Each front arm of a cargo drone is a tube that folds level between two plates. Design the piece that joins the tube to its hinge. Measure from the tube's axis, and along it from the plane through hinge and lock, outward positive.

- Plates: 30 mm apart, with the tube's axis midway.
- Tube: 25 mm outside; leads leave its inner end.
- Hinge: 6 mm upright pin, 19 mm to one side, in two bushes of 8 mm outside and 10 mm length. A friction washer, 14 mm wide and 1 mm thick, lies against each plate.
- Lock: an M5 screw through both plates, 19 mm to the other side.
- Stop: a 7 mm post at -15 mm, 19.4 mm to the hinge side. The arm folds toward the hinge side; the post must end that fold at 120°, and stand just clear when the arm is spread.
- Load: 75 N upward, 316 mm out.
- Outdoors; 200 a year, one pattern for left and right.

The load gives 75 N × 0.316 m = 23.7 N m at the hinge, in a piece that has only 30 mm of height. After the 25.2 mm bonding bore, 2.3 mm of wall is left above and below the tube, so I mill it from 7075-T6.

It is 29.8 mm high. The washers sit in recesses 0.9 mm deep and stand 0.1 mm proud on each side, so they fill the 30 mm gap and carry the friction.

Two bands grip the tube, with centres 27 mm apart. The load puts about 23.7/0.027 = 880 N on the inner band, which is only 4.4 MPa on its 8 mm width; the outer one is wider. A 4 mm cross pin through the inner band backs up the bond. One flank is open between the bands, to save weight.

The closed flank, at 15.5 mm, passes the post with 0.4 mm to spare when spread, so the lock screw places the arm. A lug on the hinge ear meets the same post at 120°. The outline is symmetrical top to bottom, so the other arm uses the same piece turned over.

The model, in build123d:

```python
"""Front knuckle."""

import math
from build123d import *

CLEAR = {2: 2.4, 3: 3.4, 4: 4.5, 5: 5.3, 6: 6.6}
EAR = 19
TUBE_D = 25
BOND = 0.2
KNUCKLE_H, KNUCKLE_EAR_R, KNUCKLE_BACK, KNUCKLE_FILLET = 29.8, 7, 31, 3.2
KNUCKLE_WEB, KNUCKLE_WINDOW, BAND_R = 15.5, 9, 4  # closed flank, open flank, inner band
CROSS_PIN_D = 4
LUG_L, LUG_W = 15, 8
POST_D = 7
STOP_PLAY = 0.4  # the lock screw places the spread arm; the post stands this far off its flank
STOP_POST = (-15, KNUCKLE_WEB + POST_D / 2 + STOP_PLAY)  # in the knuckle's coordinates
FOLD = {"front": 120, "rear": 60}  # all four arms trail behind when folded
HINGE_BUSH = (6, 8, 10)
WASHER_SEAT = (15, 0.9)
HIGH = (Align.CENTER, Align.CENTER, Align.MAX)
CUT = Mode.SUBTRACT


def facing(point, way):
    """A place at the point whose z axis looks that way."""
    return Plane(origin=point, z_dir=way).location


def inside_corners(sketch):
    """The corners that a cutter can't make sharp."""
    face = sketch.face()
    return [v for v in sketch.vertices() if sum(face.is_inside(Vector(v) + Vector(0.2, 0).rotate(Axis.Z, a)) for a in range(5, 360, 10)) > 20]


BAND_U = BAND_R - KNUCKLE_BACK
fold = FOLD["front"]

reach = math.hypot(STOP_POST[0], STOP_POST[1] - EAR)
lug = math.degrees(math.atan2(STOP_POST[1] - EAR, STOP_POST[0]) - math.asin((LUG_W + POST_D) / 2 / reach)) - fold
with BuildPart() as part:
    with BuildSketch() as plan:
        SlotCenterToCenter(2 * EAR, 2 * KNUCKLE_EAR_R, rotation=90)
        with Locations((-KNUCKLE_BACK, -KNUCKLE_WINDOW)):
            Rectangle(KNUCKLE_BACK, KNUCKLE_WINDOW + KNUCKLE_WEB, align=(Align.MIN, Align.MIN))
        with Locations((BAND_U, -EAR / 2)):
            SlotCenterToCenter(EAR, 2 * BAND_R, rotation=90)
        with Locations(Pos(0, EAR) * Rot(0, 0, lug) * Pos(LUG_L / 2, 0)):
            SlotCenterToCenter(LUG_L, LUG_W)
        fillet(inside_corners(plan), KNUCKLE_FILLET)
        with Locations((0, EAR)):
            Circle(HINGE_BUSH[1] / 2, mode=CUT)
        with Locations((0, -EAR)):
            Circle(CLEAR[5] / 2, mode=CUT)
    extrude(amount=KNUCKLE_H / 2, both=True)
    with Locations(*[facing((0, EAR, s * KNUCKLE_H / 2), (0, 0, s)) for s in (-1, 1)]):  # for the friction washers
        Cylinder(WASHER_SEAT[0] / 2, WASHER_SEAT[1], align=HIGH, mode=CUT)
    with Locations(facing((0, 0, 0), (1, 0, 0))):
        Cylinder((TUBE_D + BOND) / 2, 3 * KNUCKLE_BACK, mode=CUT)
    with Locations(facing((BAND_U, 0, 0), (0, 1, 0))):
        Cylinder(CROSS_PIN_D / 2, 4 * EAR, mode=CUT)

result = part.part
```
